The two thin shells of a drone's body, each 0.8 mm, meet at a flat seam. In the nose they need a joint that stays in the lower shell while the upper one comes down over it and is screwed on from outside with two M3 screws, 96 mm behind the nose's tip and 7 mm above the seam. The same part carries a satellite receiver, 60 mm across and 50 g, whose centre lies 66 mm behind the nose's tip. Outside, the hull is 232 mm wide at 96 mm behind the tip and 162 mm wide at 27 mm. A hard landing loads the receiver with three times its weight. 60 are made a year.

A strip round the inside of the nose joins the shells and stiffens their edges. It curves with the hull and carries bosses and a shelf, so it is sintered in PA12 as one piece.

The strip is 1.5 mm thick and starts 176 mm behind the tip. It reaches 9 mm below the seam, where it is bonded to the lower shell with a 0.1 mm gap, and 7 mm above it, where the upper shell slides over. Two 9 mm bosses, 96 mm behind the tip, hold threaded inserts, because the shell comes off for service and screws cut straight into nylon would wear.

The shelf is 64 mm wide for the 60 mm receiver and 1.5 mm thick. The receiver puts only 1.5 N on it in a hard landing. A cross rib 4 mm high and 5 mm long carries the shelf's rear edge from side to side.

The part in build123d (millimetres):

```python
"""Nose lap. x runs across, y forward from the tip of the tail, and z up from the seam; the nose's tip is at y = 1376."""

import math
from functools import cache
from build123d import *

RIGHT, LEFT = SIDES = (1, -1)
GLUE = 0.1  # bond line
INSERT_LENGTH = {3: 5, 4: 6, 5: 7}
LENGTH, BELLY, SKIN = 1376, 116, 0.8
FLAT_FROM, FLAT_TO = 262, 1104  # the flat floor of the belly
HULL = [  # station, half width at the chine, height, depth, half width of the floor
    (0, 0, 0, 0, 0),
    (28, 61, 18, 44, 38),
    (96, 98, 37, 79, 64),
    (190, 120, 61, 104, 86),
    (FLAT_FROM, 132, 81, BELLY, 99),
    (385, 146, 113, BELLY, 107),
    (580, 161, 158, BELLY, 114),
    (785, 163, 196, BELLY, 114),
    (990, 154, 215, BELLY, 108),
    (FLAT_TO, 144, 212, BELLY, 100),
    (1190, 133, 200, 106, 90),
    (1280, 116, 170, 80, 76),
    (1349, 81, 108, 44, 52),
    (LENGTH, 0, 0, 0, 0),
]
CROWN_FLANK, CROWN_TOP, TUMBLEHOME, BILGE = 0.82, 0.7, 0.08, 0.12  # the section's shape, as parts of its sizes
SHELL_FIT, SEAM = 0.15, 0.2  # between the upper shell's inside and the inserts, and between both shells
LAP = 1.5
LAP_BOTTOM = -9
LAP_TOP = 7
LAP_SCREWS = (110, 490, 1075, 1280)
NOSE_LAP_FROM = 1200
SHELF_FROM = 1276
TAIL_FORMER_AT, DECK_FORMER_AT, WING_POST_AT = 277, 712, 908
SHELL_SCREWS = {TAIL_FORMER_AT: 14, DECK_FORMER_AT: 14, WING_POST_AT: 28, **{y: LAP_TOP for y in LAP_SCREWS}}  # station: height
ABOVE_SEAM, SUNK = Pos(0, 0, SEAM), Pos(0, 0, -SKIN - SHELL_FIT)


def facing(at, way):
    """A place at a point whose z axis points the given way."""
    return Plane(origin=at, z_dir=way).location


def skin_place(at, way):
    """Where a line from inside comes out of the upper shell; z is square to the skin."""
    hit, normal = max((ABOVE_SEAM * hull(crown)).find_intersection_points(Axis(at, way)), key=lambda found: found[0].dot(Vector(way)))
    return facing(hit, normal if normal.dot(Vector(way)) > 0 else -normal)


@cache
def shell_screw_place(station, side):
    return skin_place((0, station, SHELL_SCREWS[station]), (side, 0, 0))


def rod(place, diameter, start, end):
    """A cylinder along the z axis of a place."""
    return Solid.make_cylinder(diameter / 2, end - start, Plane(place).offset(start))


def block(xs, ys, zs):
    return Solid.make_box(abs(xs[1] - xs[0]), abs(ys[1] - ys[0]), abs(zs[1] - zs[0]), Plane((min(xs), min(ys), min(zs))))


def insert_hole(place, thread):
    return rod(place, thread + 1, -INSERT_LENGTH[thread] - 2, 1)


def slopes_of(rows):
    """At each row, the slopes of smooth curves through the rows that never overshoot them."""
    spans = [b[0] - a[0] for a, b in zip(rows, rows[1:])]
    rates = [[(v - u) / h for u, v in zip(a[1:], b[1:])] for a, b, h in zip(rows, rows[1:], spans)]
    between = [[3 * (g + h) / ((2 * h + g) / p + (h + 2 * g) / q) if p * q > 0 else 0 for p, q in zip(a, b)] for a, b, g, h in zip(rates, rates[1:], spans, spans[1:])]
    return [rates[0], *between, rates[-1]]


def spans_of(rows, slopes):
    """Four control rows for each span of those curves."""
    handle = lambda k, reach: (rows[k][0] + reach, *(size + reach * slope for size, slope in zip(rows[k][1:], slopes[k])))
    return [[a, handle(k, (b[0] - a[0]) / 3), handle(k + 1, (a[0] - b[0]) / 3), b] for k, (a, b) in enumerate(zip(rows, rows[1:]))]


def patches(section, spans):
    """A section lofted through the spans: one face for each span and each of its curves. Level faces are true planes."""
    faces = []
    for span in spans:
        for net in zip(*(section(*row) for row in span)):
            patch = Face.make_bezier_surface([list(curve) for curve in net])
            faces.append(Face(patch.outer_wire()) if len({z for curve in net for _, _, z in curve}) == 1 else patch)
    return faces


def crown(y, half, height, depth, floor):
    """The section above the chine: the control points of one arch."""
    right = [(half, 0), (half - TUMBLEHOME * height, CROWN_FLANK * height), (CROWN_TOP * half, (1.6 - CROWN_FLANK / 2) * height)]
    return [[(x, y, z) for x, z in right + [(-x, z) for x, z in right[::-1]]]]


def bilge(y, half, height, depth, floor):
    """The section below the chine: sloping sides, round corners and a flat floor."""
    corner = [(floor + BILGE * (half - floor), y, (BILGE - 1) * depth), (floor, y, -depth), ((1 - BILGE) * floor, y, -depth)]
    right = [[(half, y, 0), corner[0]], corner]
    left = [[(-x, y, z) for x, y, z in curve[::-1]] for curve in right[::-1]]
    return [*right, [corner[-1], left[0][0]], *left]


def lining(*row):
    return crown(*row) + [curve[::-1] for curve in bilge(*row)[::-1]]


def hull_rows(inset):
    """The rows of the hull, inset from its skin."""
    rows = [(inset, 0, 0, 0, 0)]
    for (y, half, height, depth, floor), slopes in zip(HULL[1:-1], slopes_of(HULL)[1:]):
        side, up, down, edge = (inset * math.hypot(1, slope) for slope in slopes)
        lean = (half - floor) / depth
        rows.append((y, half - side * math.hypot(1, lean / 2), height - up, depth - down, floor - edge * math.hypot(1, lean) + down * lean))
    return [*rows, (LENGTH - inset, 0, 0, 0, 0)]


def hull_spans(inset):
    """The hull's control rows; both tips are round."""
    spans = spans_of(hull_rows(inset), slopes_of(HULL))
    for k, way in ((0, 1), (-1, -1)):
        tip, _, handle, row = spans[k][::way]
        handle = [2 * h - r for h, r in zip(handle, row)]
        spans[k] = [tip, (tip[0], *(size / 2 for size in handle[1:])), handle, row][::way]
    return spans


@cache
def hull_faces(section, inset):
    return patches(section, hull_spans(inset))


def chine(inset):
    """The rim of a half hull."""
    return Wire([Edge.make_bezier(*((side * row[1], row[0], 0) for row in span)) for span in hull_spans(inset) for side in SIDES])


@cache
def hull(section, inset=0):
    """The solid inside one kind of section."""
    faces = hull_faces(section, inset)
    return Solid(Shell(faces if section is lining else [*faces, Face(chine(inset))])).clean()


start = NOSE_LAP_FROM
end = LENGTH
sides = SIDES

across_from, across_to = -200 * (LEFT in sides), 200 * (RIGHT in sides)
screws = [shell_screw_place(station, side) for station in LAP_SCREWS if start < station < end for side in sides]
with BuildPart() as lap:
    add(block((across_from, across_to), (start, end), (LAP_BOTTOM, LAP_TOP)))
    add(hull(lining, SKIN + GLUE + LAP), mode=Mode.SUBTRACT)
    add([rod(place, 9, -SKIN - 8, 0) for place in screws])
    if end == LENGTH:  # the shelf of the satellite receiver
        add([block((-32, 32), (SHELF_FROM, LENGTH), (LAP_BOTTOM, LAP_BOTTOM + LAP)), block((-200, 200), (SHELF_FROM - 4, SHELF_FROM + 1), (LAP_BOTTOM, LAP_BOTTOM + 4))])
    add(hull(lining, SKIN + GLUE), mode=Mode.INTERSECT)
    add([insert_hole(place * SUNK, 3) for place in screws], mode=Mode.SUBTRACT)

result = lap.part
```
